Two coil heaters sit in a row on the barrel of a handheld plastic extruder. Each needs a cover that draws the coil tight on the barrel and shields it from knocks and spatter. Measure forward along the barrel from a zero near the coil's rear end.

- Coil: Ø34.4, from -3.5 to 111 mm, at up to 260 °C. Its lead, Ø2.5, rises at -1.6.
- A closing ring, also Ø34.4, lies from 111 to 114 and must be gripped too.
- The next heater may begin at 114.5.
- One of the two covers also carries the clamp of a hot-air duct: bore 36 mm, all round, from 34 to 42 mm.
- Leads pass above, and the duct runs on the right with its near side 31 mm from the axis.
- Customers' workshops must be able to change a heater with hand tools.
- 2,000 a year, all alike.

A rolled strap with screws can tighten on a coil whose diameter varies a little, which a plain tube can't. It is cut by laser from 0.8 mm stainless 304, which doesn't rust or scale at 260 °C, then rolled. Round the 34.4 mm coil, 0.8 mm brings the outside to the 36 mm that the duct's clamp needs.

The strap is 114 mm long: it starts just ahead of the coil's lead and ends with the closing ring, so one part grips both.

Three pairs of lugs point downward, away from the leads above and the duct at the side. They stand 41.5 mm apart and are only 11 mm wide, which leaves 21 to 51 mm free for the duct's clamp. The 8 mm between the lugs of a pair is room to tighten. Their 4.5 mm holes take M4 screws, 24 mm below the axis, where head and nut clear the rolled part.

CAD program (CadQuery, mm):

```python
"""Heater jacket, standing on its rear end: z runs forward along the barrel from the brief's zero, and y points up."""

from math import asin, cos, degrees, hypot, radians, sin, sqrt
import cadquery as cq

HEATER_LENGTH = 114
HEATER_D = 34.4
JACKET_THICKNESS = 0.8
LUG_PITCH, LUG_WIDTH, LUG_GAP, LUG_DROP, LUG_HOLE, STRAP_FLAT = 41.5, 11, 8, 24, 4.5, 1.2
LUG_PLACES = [HEATER_LENGTH / 2 + k * LUG_PITCH for k in (-1, 0, 1)]


def strap_bends(bore, t):
    """The fold of a strap's lugs, in degrees, and how far below the axis they run straight."""
    reach, aside = hypot(bore / 2 + 2 * t, STRAP_FLAT), LUG_GAP / 2 + 2 * t
    opening = degrees(asin(aside / reach) + asin(STRAP_FLAT / reach))
    return 90 - opening, sqrt(reach ** 2 - aside ** 2)


def strap_end(r, flat=0, side=1):
    """Point at radius r where the roll ends, carried on along the flat."""
    a = radians(fold)
    return side * (r * cos(a) - flat * sin(a)), -r * sin(a) - flat * cos(a)


def bend_middle(r):
    """Point halfway round the bend of a lug."""
    a = radians(180 - fold / 2)
    return LUG_GAP / 2 + 2 * t + r * cos(a), -lug_start + r * sin(a)


bore = HEATER_D
t = JACKET_THICKNESS
length = HEATER_LENGTH
places = LUG_PLACES
drop = LUG_DROP

fold, lug_start = strap_bends(bore, t)
inner, outer = bore / 2, bore / 2 + t

# rolled strap with a short flat at each end
jacket = (
    cq.Workplane("XY")
    .moveTo(*strap_end(inner, STRAP_FLAT))
    .lineTo(*strap_end(inner))
    .threePointArc((0, inner), strap_end(inner, side=-1))
    .lineTo(*strap_end(inner, STRAP_FLAT, -1))
    .lineTo(*strap_end(outer, STRAP_FLAT, -1))
    .lineTo(*strap_end(outer, side=-1))
    .threePointArc((0, outer), strap_end(outer))
    .lineTo(*strap_end(outer, STRAP_FLAT))
    .close()
    .extrude(length)
)

# folded lug with a round end
lug = (
    cq.Workplane("XY")
    .moveTo(*strap_end(inner, STRAP_FLAT))
    .threePointArc(bend_middle(2 * t), (LUG_GAP / 2, -lug_start))
    .lineTo(LUG_GAP / 2, -drop)
    .lineTo(LUG_GAP / 2 + t, -drop)
    .lineTo(LUG_GAP / 2 + t, -lug_start)
    .threePointArc(bend_middle(t), strap_end(outer, STRAP_FLAT))
    .close()
    .extrude(LUG_WIDTH / 2, both=True)
)
lug = lug.union(
    cq.Workplane("YZ", origin=(LUG_GAP / 2, -drop, 0)).circle(LUG_WIDTH / 2).extrude(t)
)
lugs = lug.mirror("YZ", union=True)

for z in places:
    jacket = jacket.union(lugs.translate((0, 0, z)))

holes = (
    cq.Workplane("YZ")
    .pushPoints([(-drop, z) for z in places])
    .circle(LUG_HOLE / 2)
    .extrude(LUG_GAP, both=True)
)

result = jacket.cut(holes)
```
